Each motor has three of these, 3,000,000 a year, spaced 120° apart on a plastic sleeve to switch current between the coils. From the motor's mounting face, the sleeve offers a seat of 3.5 mm radius from 38.5 to 47.3 and, ahead of it, a groove 1.8 mm wide and 0.5 deep reaching to 34.5; rings of 7.94 mm bore press the segments down at 39 to 40 and 46.3 to 47.3. Carbon brushes 3.5 mm wide run on the track between the rings with 1.8 N and 9 A, the rotor turns at 16,000 rpm, and 0.6 mm coil wire crosses the groove at 36.5 and 4.3 mm radius, where it must be caught and fused. On one segment of the three the winding starts and ends, so a second wire lies beside the first, at 37.2, and the same hook must catch both.

The part must conduct, bend sharply and wear slowly under carbon, so it is soft copper strip, 0.5 mm thick, stamped and curved. That puts the track at 4.0 mm radius, 0.06 mm tight on the diameter in the rings. At speed a segment of 0.31 g pulls outward with only about 3 N.

It covers 113° of its 120°. The gap left at the surface is 0.49 mm, which the 3.5 mm brush bridges easily.

A tang 1.6 mm wide runs forward in the sleeve's groove with 0.1 mm of play on each side, and stops the segment from creeping round. Its end turns back as a hook with a 0.6 mm throat, the size of the wire, and a 1.5 mm leg. Folded, the leg reaches from 36.5 to 38.0, so it also covers the second wire, whose far side is at 37.2 + 0.3 = 37.5. The hook stays open until the wire lies in it, then is folded flat and fused. Track and hook are one piece, so there is no joint between them.

The part in OpenSCAD (millimetres):

```openscad
// Commutator segment. fold: how far the hook is bent; it stands open until the leads lie in it.

$fn = 96;

CORE_R = 11.5;
WIRE_D = 0.6;
TRACK_R = 4;
SEGMENT_T = 0.5;
SEGMENT_ARC = 113;
SEGMENT_Z = 38.5;
SEGMENT_END = 47.3;
HOOK_W = 1.6;
HOOK_Z = 36.5;
HOOK_R = WIRE_D / 2;
HOOK_LEG = 1.5;

fold = 180;

// Point [x, z] on the hook's bend of radius r, or on the straight leg that leaves it.
function bight(r, angle, leg = 0) = [
    TRACK_R + HOOK_R - r * cos(angle) + leg * sin(angle),
    HOOK_Z - r * sin(angle) - leg * cos(angle)
];

// The segment's section, swept round the sleeve.
module hooked_shell(fold) {
    arc = SEGMENT_ARC + 20;
    inner = HOOK_R;
    outer = HOOK_R + SEGMENT_T;
    leg = HOOK_LEG + (180 - fold) * PI / 180 * (HOOK_R + SEGMENT_T / 2);
    steps = $fn / 2;

    rotate([0, 0, -arc / 2])
        rotate_extrude(angle = arc)
            polygon([
                [TRACK_R - SEGMENT_T, SEGMENT_END],
                for (i = [0 : steps]) bight(outer, fold * i / steps),
                bight(outer, fold, leg),
                bight(inner, fold, leg),
                for (i = [steps : -1 : 0]) bight(inner, fold * i / steps),
                [TRACK_R, SEGMENT_END]
            ]);
}

module segment() {
    intersection() {
        translate([TRACK_R * cos(SEGMENT_ARC / 2), 0, 0])
            union() {
                translate([0, -HOOK_W / 2, 0])
                    cube([CORE_R, HOOK_W, SEGMENT_END]);
                translate([0, -TRACK_R, SEGMENT_Z])
                    cube([CORE_R, 2 * TRACK_R, SEGMENT_END - SEGMENT_Z]);
            }
        hooked_shell(fold);
    }
}

segment();
```
